- Hinge and gear of a toy drone's right hind leg: it swings the leg 58 degrees down and carries it in flight.
- Datum: the hinge's axis, which runs along the body.
- Drive: a 15-tooth acetal pinion, module 0.8, 4.6 wide, 20 mm inboard. At half stroke one of its teeth stands 6 degrees below the line of centres, and its timing mark faces the hinge.
- Bearings: split plastic seats, 4.4 across, from 4.25 to 7.8 mm ahead and behind.
- Stop in flight: a wall below the hinge, 1 mm inboard of the axis at its height, its foot leaning 18.5 degrees inboard.
- Leg: three posts from above, ending 0.5 mm above the axis in pegs 3.1 across and 0.9 long. They stand 12 out and 12.5 behind, 12 out and 6.1 ahead, and 30 straight out. A tray bears from below at -3.5; 1.7 mm screws pass through.
- Leg and sector are separate mouldings, so spacings scatter.
- A clutch limits the pinion to 0.15 N m. 100,000 a year.

A centre distance of 20 mm with 15 teeth asks for a 35-tooth wheel. The swing of 58 degrees uses 5.6 of its pitches, so only seven teeth are moulded. The clutch allows 0.15 / 0.006 = 25 N at the teeth; on 4 mm of width that is about 20 MPa in bending, which nylon bears.

Journals of 4.2 mm are part of the piece. The hub between them is 8 mm long and leaves 0.25 mm at each end. A bore of 2.2 mm leaves about 1 mm of wall in the journals and 2.4 mm in the hub, and a second one lightens the neck. The walls are still uneven: the foot is 4 mm thick, and where the neck runs into it a 5 mm ball would fit inside. That spot cools last and may sink, so the gate belongs there.

The sector's flank lies along the belly's wall, so in flight lift presses on solid nylon and not on teeth.

The foot is a T, 4 mm thick, which spreads the leg's load over three posts. The rear seat is close, the front one a slot, and the outer one free, so unequal shrinkage can't jam them. Side cores form these holes. A small hole faces the pinion's mark at half stroke.

The model, in FreeCAD:

```python
"""Hip sector right."""

import math
import FreeCAD as App
import Part
from FreeCAD import Vector

DRAFT = 0.7
LEAD_IN = 0.3
SHOULDER_Y = 29
HIP_X, HIP_Y = -29, 26
HIP_STROKE = 58
SCREW_D = 1.7
CLEARANCE = 1.9
BOSS_D = 3.5
SPIGOT_D, SPIGOT_L, SPIGOT_PLAY = 3.1, 0.9, 0.1  # the peg at the end of a leg's post, and its play in a close seat
SCATTER_PLAY = 0.4  # along a slotted seat, and all round a free one: two mouldings don't shrink alike
HIP_MODULE = 0.8
HIP_PINION_TEETH = 15
SECTOR_TEETH = 35
SECTOR_WIDTH = 4
SHAFT_Y = HIP_MODULE * HIP_PINION_TEETH / 2
SECTOR_FROM, SECTOR_STOP, STOP_WALL = 172, 251.5, 2  # the sector's flank lands on the belly's wall in the flying shape
JOURNAL_D = 4.2
HUB_D = 7
HUB_BORE = 2.2
CRANK_R = 8.8
DEAD_CENTRE = math.degrees(math.acos(CRANK_R / (SHOULDER_Y - SHAFT_Y)))  # the pinion's turn from flight to half stroke, set by the front limbs' cranks on the same shafts
TONGUE, TONGUE_TOP, TONGUE_SEATS = (8, 7), 0.5, [(-41.5, 38), (-22.9, 38), (HIP_X, 56)]


def inset(points, by):
    """A polygon with its sides moved inward."""
    points = [Vector(*p, 0) for p in points]
    sides = list(zip(points, points[1:] + points[:1]))
    turn = math.copysign(1, sum(a.cross(b).z for a, b in sides))
    normals = [Vector(0, 0, turn).cross(b - a).normalize() for a, b in sides]
    moved = []
    for k, p in enumerate(points):
        m, n = normals[k - 1], normals[k]
        moved.append(p + (m + n) * (by / (1 + m.dot(n))))
    return [(p.x, p.y) for p in moved]


def prism(points, start, end, draft=0):
    """A polygon drawn from one level to another, narrowing by the draft."""
    face = lambda corners: Part.Face(Part.makePolygon(corners + corners[:1]))
    first = [Vector(*p, start) for p in points]
    if not draft:
        return face(first).extrude(Vector(0, 0, end - start))
    last = [Vector(*p, end) for p in inset(points, abs(end - start) * math.tan(math.radians(draft)))]
    sides = [face([first[k - 1], first[k], last[k], last[k - 1]]) for k in range(len(points))]
    return Part.makeSolid(Part.makeShell([face(first), face(last)] + sides))


def oblong(x0, x1, y0, y1):
    return [(x0, y0), (x1, y0), (x1, y1), (x0, y1)]


def post(at, tip, root, d, draft=DRAFT):
    """A round boss or core pin, d across at its tip and wider toward its root."""
    length, base = abs(root - tip), Vector(*at, min(tip, root))
    if not draft:
        return Part.makeCylinder(d / 2, length, base)
    radii = [d / 2, d / 2 + length * math.tan(math.radians(draft))]
    if root < tip:
        radii.reverse()
    return Part.makeCone(radii[0], radii[1], length, base)


def lead_in(at, mouth, way, d):
    """The chamfer of a hole that goes up (1) or down (-1) from its mouth."""
    return post(at, mouth + way * LEAD_IN, mouth - way * 0.01, d, 45)


def slot(length, width, z):
    """The outline of a slot along y."""
    r, s = width / 2, (length - width) / 2
    a, b, c, d = Vector(r, s, z), Vector(-r, s, z), Vector(-r, -s, z), Vector(r, -s, z)
    return Part.Wire([
        Part.Arc(a, Vector(0, s + r, z), b).toShape(),
        Part.LineSegment(b, c).toShape(),
        Part.Arc(c, Vector(0, -s - r, z), d).toShape(),
        Part.LineSegment(d, a).toShape(),
    ])


def spigot_seat(at, top, bottom, free=False, slotted=False):
    """The seat for a spigot and the hole for its screw: close, free all round, or slotted toward the spot that locates the piece."""
    d = SPIGOT_D + (SCATTER_PLAY if free else SPIGOT_PLAY)
    hole = post(at, top, bottom, SCREW_D + SCATTER_PLAY if free or slotted else CLEARANCE, 0)
    if not slotted:
        return [hole, post(at, top - SPIGOT_L, top + 1, d, 0), lead_in(at, top, -1, d)]
    length, rise = SPIGOT_D + SCATTER_PLAY, LEAD_IN + 0.01
    section = slot(length, d, top - LEAD_IN)
    mouth = slot(length + 2 * rise, d + 2 * rise, top - LEAD_IN + rise)
    seat = [Part.Face(section).extrude(Vector(0, 0, LEAD_IN - SPIGOT_L)), Part.makeLoft([section, mouth], True, True)]
    return [hole] + [s.translated(Vector(*at, 0)) for s in seat]


def waisted(at, d, start, end):
    """A hole along z that two core pins form, d across where they meet."""
    return [post(at, (start + end) / 2, z, d, 0.55) for z in (start, end)]


def involute(module, teeth, phase, count):
    """A sector of a spur gear, 20 degrees, with its first tooth at the phase angle."""
    pitch, alpha = module * teeth / 2, math.radians(20)
    base, tip, root = pitch * math.cos(alpha), pitch + module * 0.95, pitch - module * 1.25

    def roll(r):
        a = math.acos(min(base / r, 1))
        return math.tan(a) - a

    half = lambda r: math.degrees((math.pi / 2 - 0.1) / teeth + roll(pitch) - roll(r))
    spot = lambda r, angle: Vector(r * math.cos(math.radians(angle)), r * math.sin(math.radians(angle)), 0)
    edges, radii = [], (root, (root + tip) / 2, tip)
    last = Vector(0, 0, 0)
    for k in range(count):
        angle = phase + k * 360 / teeth
        up, down = [spot(r, angle - half(r)) for r in radii], [spot(r, angle + half(r)) for r in radii[::-1]]
        edges += [
            Part.LineSegment(last, up[0]).toShape(),
            Part.Arc(*up).toShape(),
            Part.LineSegment(up[2], down[0]).toShape(),
            Part.Arc(*down).toShape(),
        ]
        last = down[2]
    edges.append(Part.LineSegment(last, Vector(0, 0, 0)).toShape())
    return Part.Face(Part.Wire(edges))


def meshing(toward, phase, teeth, other):
    """The angle of a tooth on the other gear, which lies in that direction from a gear with a tooth at phase."""
    return toward + 180 + 180 / other - (phase - toward) * teeth / other


HIP_PINION_PHASE = 90 / HIP_PINION_TEETH  # from the pinion's timing mark to a tooth: a quarter pitch, so that the left and right pinions, which are alike, mesh


def two_way(points, half, draft=DRAFT, back=None):
    """A profile drawn to both sides of the parting, with draft; to the back as far as to the front, if nothing else is said."""
    return [prism(points, 0, half, draft), prism(points, 0, -(back or half), draft)]


def tongue_holes(side):
    """Each takes a spigot of the leg, and its screw. The rear one locates the leg, the front one is a slot that clocks it, and the toe's is free."""
    holes = []
    for (x, y), fit in zip(TONGUE_SEATS, ({}, {"slotted": True}, {"free": True})):
        place = App.Placement(Vector(y - HIP_Y, 0, side * (x - HIP_X)), App.Rotation(Vector(1, 0, 0), -90))
        seat = spigot_seat((0, 0), TONGUE_TOP, -TONGUE[1] / 2 - 1, **fit) + [post((0, 0), TONGUE_TOP, 30, BOSS_D + 0.7, 0)]
        holes += [s.transformed(place.toMatrix()) for s in seat]
    return holes


def sector_blank(side):
    """About its hinge: x outward, y up, z ahead on the left piece and behind on the right. Left and right differ by half a tooth, and their feet are mirrored."""
    pitch, (wide, high), half = 360 / SECTOR_TEETH, TONGUE, SECTOR_WIDTH / 2
    phase = (meshing(0, side * HIP_PINION_PHASE - DEAD_CENTRE, HIP_PINION_TEETH, SECTOR_TEETH) - SECTOR_FROM) % pitch + SECTOR_FROM

    def polar(r, angle, aside=0):
        c, s = math.cos(math.radians(angle)), math.sin(math.radians(angle))
        return (r * c + aside * s, r * s - aside * c)

    (rear, bar), (front, _), (_, toe) = ((side * (x - HIP_X), y - HIP_Y) for x, y in TONGUE_SEATS)
    ahead, behind = max(rear, front) + 3, 3 - min(rear, front)

    sector = involute(HIP_MODULE, SECTOR_TEETH, phase, 7).extrude(Vector(0, 0, 2 * half)).translated(Vector(0, 0, -half))
    sector = sector.fuse(prism([(0, high / 2 - 0.2), polar(12.9, phase - pitch / 3), polar(8, SECTOR_STOP - 40),
                                polar(12.9, SECTOR_STOP - 20), polar(12.9, SECTOR_STOP)], -half, half))
    sector = sector.cut(prism([polar(r, SECTOR_STOP, aside) for r, aside in
                               ((0, STOP_WALL - 1), (16, STOP_WALL - 1), (16, -3), (0, -3))], -half, half))
    solids = [post((0, 0), s * wide / 2, 0, HUB_D) for s in (1, -1)] + [post((0, 0), -7.5, 7.5, JOURNAL_D, 0)]
    # a neck, and a foot with three screws
    solids += two_way(oblong(0, bar - 2, -high / 2, high / 2), wide / 2, 0.5)
    solids += two_way(oblong(0, toe + 3, -high / 2, TONGUE_TOP), wide / 2, 0.5)
    solids += two_way(oblong(bar - 3, bar + 3, -high / 2, TONGUE_TOP), ahead, 0.5, behind)
    solids += two_way([(0, 0), (toe - 2.5, 0), (toe - 2.5, TONGUE_TOP + 0.5), (bar + 3, high / 2), (0, high / 2)], half, 0.5)
    sector = sector.multiFuse(solids).removeSplitter()
    # at half stroke the small hole faces the pinion's timing mark
    holes = [Part.makeCylinder(r, 16, Vector(*polar(away, 180 + HIP_STROKE / 2), -8)) for away, r in ((6.9, 1.9), (11, 0.6))]
    for x in (0, bar / 2):
        holes += waisted((x, 0), HUB_BORE, -8, 8)
    return sector.cut(holes)


side = -1

result = sector_blank(side).cut(tongue_holes(side)).removeSplitter()
Part.show(result)
```
